- Limits the swing of a robot's suspension arm by meeting one fixed stop at both ends of travel.
- Datum: the pivot axis and the outboard face of the hub's flange, on which this part seats.
- Hub: hexagon 26 mm across flats, its corners turned down to 28.5 mm. At mid-swing one corner points at the stop's centre. The arm clamps against the part's other face.
- Stop: a rubber ring of 16 mm on a steel sleeve of 11 mm, its centre 27 mm from the pivot. It spans from 2 mm inboard to 7 mm outboard of the datum face.
- Free swing between first touches: 59°.
- Worst load: about 22 N m about the pivot, with the rubber pressed down to its sleeve.
- Mud, grit and repeated blows.
- 50 a year.

Two fingers in one flat plate do the job, so the piece is laser-cut from 5 mm sheet. The plate lies within the stop's length.

Each finger is 6 mm wide and reaches 31 mm, past the stop's centre. With the 16 mm rubber, first touch comes 24° before a finger would point at that centre. Half the swing plus 24° puts each finger 53.5° from the middle.

On the sleeve, contact is 25.6 mm from the pivot, so 22 N m gives about 850 N. The finger's root is 8.4 mm further in. Its stress is 850 x 8.4 / 30 mm³ = 240 MPa. Structural steel would keep little in hand for blows, so I use wear steel.

The hexagon is 26.075 mm across flats. The 35 mm ring is only 2.4 mm thick over its corners, close to the finger roots. It leans on the hub's flats beside them, and a load test must prove it.

The hexagon has only 0.075 mm of play on the hub, and a laser holds about ±0.1 mm. So the laser leaves it 0.5 mm small across flats, and wire erosion brings it to size.

The model, in build123d:

```python
"""Stop fork."""

import math
from build123d import *

BUMP, DROOP = -2, 57  # the arm's angle below level; it rides at about 41, and a hanging wheel clears the one ahead by 4
HUB_AF = 26
HEX_PLAY = 0.15  # across the flats in acetal, half of it in metal
FORK_T = 5
FORK_FINGER = 6
FORK_REACH = 31
NUT_D = 35
BUMPER_R = 27
BUMPER_D = 16
FORK_SPREAD = (DROOP - BUMP) / 2 + math.degrees(math.asin((BUMPER_D + FORK_FINGER) / 2 / BUMPER_R))


def broached(across):
    with BuildSketch() as hole:
        RegularPolygon(across / 2, 6, major_radius=False)
    return hole.sketch


with BuildPart() as fork:
    with BuildSketch():
        Circle(NUT_D / 2)
        for side in (-1, 1):
            with Locations(Rot(0, 0, side * FORK_SPREAD) * Pos(FORK_REACH / 2, 0)):
                SlotOverall(FORK_REACH, FORK_FINGER)
        add(broached(HUB_AF + HEX_PLAY / 2), mode=Mode.SUBTRACT)
    extrude(amount=FORK_T)

result = fork.part
```
